A removable panel covers the lower rear of an oven's cabinet, from the vacuum pipe down, and holds the mains inlet. Measure from the pipe's axis, which is on the cabinet's centreline. The pipe is 25 mm across, has side branches further out, and stays in place when the panel comes off. A second panel covers the part above the axis. M4 threads wait in the cabinet 218 mm to either side, at 9, 250, 294 and 358 mm below the axis. The cabinet is 454 mm wide, and its lower edge is 390 mm down. The inlet snaps into a 32.5 × 25 mm opening in 1.2 mm sheet, centred 320 mm down. An earth lead from the cabinet goes to an M5 stud on the panel's inner face, 280 mm down and 130 mm to the right of the centreline as seen from behind. The panel carries little more than the inlet. 400 a year.

The pipe's branches won't pass through a round hole, so the panel ends at the pipe's axis and has a half-round notch in its upper edge. The notch has a 14.5 mm radius, 2 mm clear of the pipe. The panel is drawn back a little and then lowered clear of the branches.

The inlet's clips set the thickness at 1.2 mm. The cabinet's flanges back the sides and the lower edge. The upper edge is free but carries nothing, so the panel stays flat, with no folds. It is 449 × 387 mm, set in 2.5 mm from the cabinet's sides, with 2 mm corner radii.

Eight 5 mm holes take the M4 screws. Everything is cut in one laser pass from DC01. The M5 earth stud, which the program leaves out, is then welded on, and the panel is powder-coated with the stud and the steel round it masked.

CAD program (FreeCAD, mm):

```python
"""Lower back. The origin is on the pipe's axis, and the inner face is at z = 0. The earth stud is not drawn."""

import FreeCAD as App
import Part
from FreeCAD import Vector

SHEET = 1.2
GAP = 0.5  # between the edges of panels
WIDTH = 454
HALF = WIDTH / 2
FOOT_H = 20
AXIS_Z = 410  # the pipe's axis; this and the other heights are from the bench
CLEAR_4 = 5
BACK_EDGE, BACK_INSET = 9, 2.5
LOWER_SCREWS = [(s * (HALF - BACK_EDGE), z) for z in (AXIS_Z - BACK_EDGE, 160, 116, 52) for s in (-1, 1)]
INLET = (32.5, 25)
INLET_Z = 90
PORT_D = 25


def pierce(shape, points, d, depth=SHEET):
    """Round holes, cut down from z = 0."""
    return shape.cut([Part.makeCylinder(d / 2, depth, Vector(x, y, -depth)) for x, y in points])


def lowered(points, by):
    return [(u, z - by) for u, z in points]


def make_back_panel(edge_z, screws):
    # The back is split at the port, so that it comes off past the branches
    width = WIDTH - 2 * BACK_INSET
    height = abs(edge_z - AXIS_Z) - GAP
    mid_y = (edge_z - AXIS_Z) / 2
    panel = Part.makeBox(width, height, SHEET, Vector(-width / 2, mid_y - height / 2, -SHEET))
    corners = [e for e in panel.Edges if abs(e.Length - SHEET) < 1e-6]
    panel = panel.makeFillet(2, corners)
    panel = pierce(panel, [(0, 0)], PORT_D + 4)
    return pierce(panel, lowered(screws, AXIS_Z), CLEAR_4)


panel = make_back_panel(FOOT_H + BACK_INSET, LOWER_SCREWS)
inlet_w, inlet_h = INLET
panel = panel.cut(
    Part.makeBox(inlet_w, inlet_h, SHEET, Vector(-inlet_w / 2, INLET_Z - AXIS_Z - inlet_h / 2, -SHEET))
)

result = panel
Part.show(result)
```
